- Closes a solvent canister and carries its lines, standing still while a collar turns round it and clamps it down with about 360 N. 8,000 a year.
- Datum: centre of the face on the neck's rim; X points to the hose. Rim: bore 47 to 50, outside 54.
- Collar: thread crests 55.2, ending 6.5 below a lip 3.5 thick with a 48.25 ±0.15 opening. It must spin freely and stay captive.
- Seal: FKM O-ring 48 × 2.5, shielded from solvent.
- Four 1/4-28 fittings at radius 15.3, ±61° and ±101°. Ferrule: 38° cone, 4.1 to 5.0; thread starts 5 above its tip. Tubes 3.2.
- Hose at X 16.8: 1/8 NPT, foot 11.4; plugs to 10 long.
- Filter at X −13: GL14, 10 long, seal 16.
- Acetonitrile, methanol, dilute acids; 5 to 40 °C.
- Height: 28 at most.

The core must slide on the collar and resist every solvent listed, so it is PTFE, turned from rod and then ported from the top on a mill.

PTFE creeps, so the O-ring supplies the sealing force. It sits in a 2.4 mm slot behind a 0.6 mm lip that faces the rim. A 0.4 mm slit lets the lip flex and shuts at 20% squeeze. All outlets stay inside the slit's root at 37 diameter, which is why the 4 mm drain is at X 15 and not under the hose port's axis. The lip is cut last, since it can't bear clamping.

The 54.8 flange passes the thread crests. A 47.75 journal runs in the collar's opening with 0.4 end play, under a 48.95 bead that goes through when chilled in dry ice.

Each capillary port ends in a 40 degree seat, 2 degrees wider than the ferrule, so the tip closes first. The 14.8 mm of thread and the seat below it need most of the 21 mm height.

The model, in CadQuery:

```python
"""Core."""

from math import cos, radians, sin, tan
import cadquery as cq

UNF_D = 6.35
NPT_D = 10.24
NPT_TAPER = 1 / 16
GL_D = 14.1
COLLAR_H = 26
OPENING_D = 48.25
LIP_Z = 22.5
CORE_D = 48
CORE_H = 21
CORE_EDGE = 1
FLANGE_D, FLANGE_H, FLANGE_EDGE = 54.8, 5.5, 0.2
END_PLAY, SIDE_PLAY = 0.4, 0.5  # in the collar, which still turns freely when the PTFE has grown at 40 C
BEAD_CATCH, BEAD_LAND, BEAD_RAMP = 0.35, 0.5, 1.2  # with the core off centre it still overlaps the collar's lip by 0.1
SEAL_LIP, SLOT_D, SLOT_W = 0.6, 49, 2.4  # the ring, stretched 2%, presses this lip on the canister's rim
RELIEF_D, RELIEF_W = 37, 0.4  # a slit that lets the lip flex, and shuts as its stop at 20% squeeze
JOURNAL_D = OPENING_D - SIDE_PLAY
BEAD_D = OPENING_D + 2 * BEAD_CATCH
CORE_Z = LIP_Z - END_PLAY - FLANGE_H
BEAD_Z = COLLAR_H - CORE_Z  # off the canister the core hangs on its bead
PORT_R, PORT_ANGLES = 15.3, (-101, -61, 61, 101)
UNF_DEPTH, UNF_DRILL, UNF_DRILL_DEPTH = 14.8, 5.5, 16.3
SEAT_D, SEAT_ANGLE, SEAT_ROOT, TUBE_BORE = 5.2, 40, 2, 3.3
SEAT_APEX = UNF_DRILL_DEPTH + SEAT_D / 2 / tan(radians(SEAT_ANGLE / 2))
HOSE_X = 16.8
NPT_DEPTH, NPT_DRILL, NPT_DRILL_DEPTH, NPT_MOUTH_D = 11.5, 8.7, 14, 10.6
DRAIN_X, DRAIN_D = 15, 4  # inside the root of the sealing lip
FILTER_X, RECESS_D, RECESS_DEPTH, GL_MOUTH_D, GL_MOUTH_DEPTH = -13, 16.5, 2, 14.3, 3.5
GL_DEPTH, GL_DRILL, GL_DRILL_DEPTH, VENT_D = 14.7, 12.5, 18.5, 8.2
PORTS = [(PORT_R * cos(radians(a)), PORT_R * sin(radians(a))) for a in PORT_ANGLES]


def ferrule_seat():
    """A cone with a rounded root, under the floor of a capillary port."""
    half = radians(SEAT_ANGLE / 2)
    root_z = -SEAT_APEX + SEAT_ROOT / sin(half)  # centre of the rounded root
    return (
        cq.Workplane("XZ")
        .moveTo(0, -UNF_DRILL_DEPTH)
        .lineTo(SEAT_D / 2, -UNF_DRILL_DEPTH)
        .lineTo(SEAT_ROOT * cos(half), root_z - SEAT_ROOT * sin(half))
        .tangentArcPoint((0, root_z - SEAT_ROOT), relative=False)
        .close()
        .revolve(360, (0, 0, 0), (0, 1, 0))
    )


seat = ferrule_seat().val()

# Sealing lip, ring slot, flange, journal, and the bead that keeps the collar on
core = (
    cq.Workplane("XZ")
    .polyline([
        (0, 0),
        (FLANGE_D / 2 - FLANGE_EDGE, 0),
        (FLANGE_D / 2, FLANGE_EDGE),
        (FLANGE_D / 2, SEAL_LIP),
        (RELIEF_D / 2, SEAL_LIP),
        (RELIEF_D / 2, SEAL_LIP + RELIEF_W),
        (SLOT_D / 2, SEAL_LIP + RELIEF_W),
        (SLOT_D / 2, SEAL_LIP + SLOT_W),
        (FLANGE_D / 2, SEAL_LIP + SLOT_W),
        (FLANGE_D / 2, FLANGE_H - FLANGE_EDGE),
        (FLANGE_D / 2 - FLANGE_EDGE, FLANGE_H),
        (JOURNAL_D / 2, FLANGE_H),
        (JOURNAL_D / 2, BEAD_Z),
        (BEAD_D / 2, BEAD_Z),
        (BEAD_D / 2, BEAD_Z + BEAD_LAND),
        (CORE_D / 2, BEAD_Z + BEAD_LAND + BEAD_RAMP),
        (CORE_D / 2, CORE_H),
        (0, CORE_H),
    ])
    .close()
    .revolve(360, (0, 0, 0), (0, 1, 0))
    .edges(">Z")
    .fillet(CORE_EDGE)
)

# Capillary ports, 1/4-28 UNF, with conical seats
core = (
    core.faces(">Z")
    .workplane(origin=(0, 0, CORE_H))
    .pushPoints(PORTS)
    .cboreHole(UNF_DRILL, UNF_D, UNF_DEPTH, UNF_DRILL_DEPTH)
    .pushPoints(PORTS)
    .hole(TUBE_BORE)
    .pushPoints(PORTS)
    .cutEach(lambda loc: seat.moved(loc))
)

# Hose port, 1/8 NPT with its gauge plane in the top face; the countersink clears the stub's root
npt_cone = cq.Solid.makeCone(
    (NPT_D - NPT_DEPTH * NPT_TAPER) / 2, NPT_D / 2, NPT_DEPTH, pnt=cq.Vector(HOSE_X, 0, CORE_H - NPT_DEPTH)
)
core = (
    core.pushPoints([(HOSE_X, 0)])
    .cskHole(NPT_DRILL, NPT_MOUTH_D, 90, NPT_DRILL_DEPTH)
    .cut(cq.Workplane(obj=npt_cone))
    .pushPoints([(DRAIN_X, 0)])
    .hole(DRAIN_D)
)

# Filter port, GL14, under the recess for the filter's seal
core = (
    core.pushPoints([(FILTER_X, 0)])
    .cboreHole(VENT_D, RECESS_D, RECESS_DEPTH)
    .pushPoints([(FILTER_X, 0)])
    .hole(GL_MOUTH_D, GL_MOUTH_DEPTH)
    .pushPoints([(FILTER_X, 0)])
    .cboreHole(GL_DRILL, GL_D, GL_DEPTH, GL_DRILL_DEPTH)
)

result = core
```
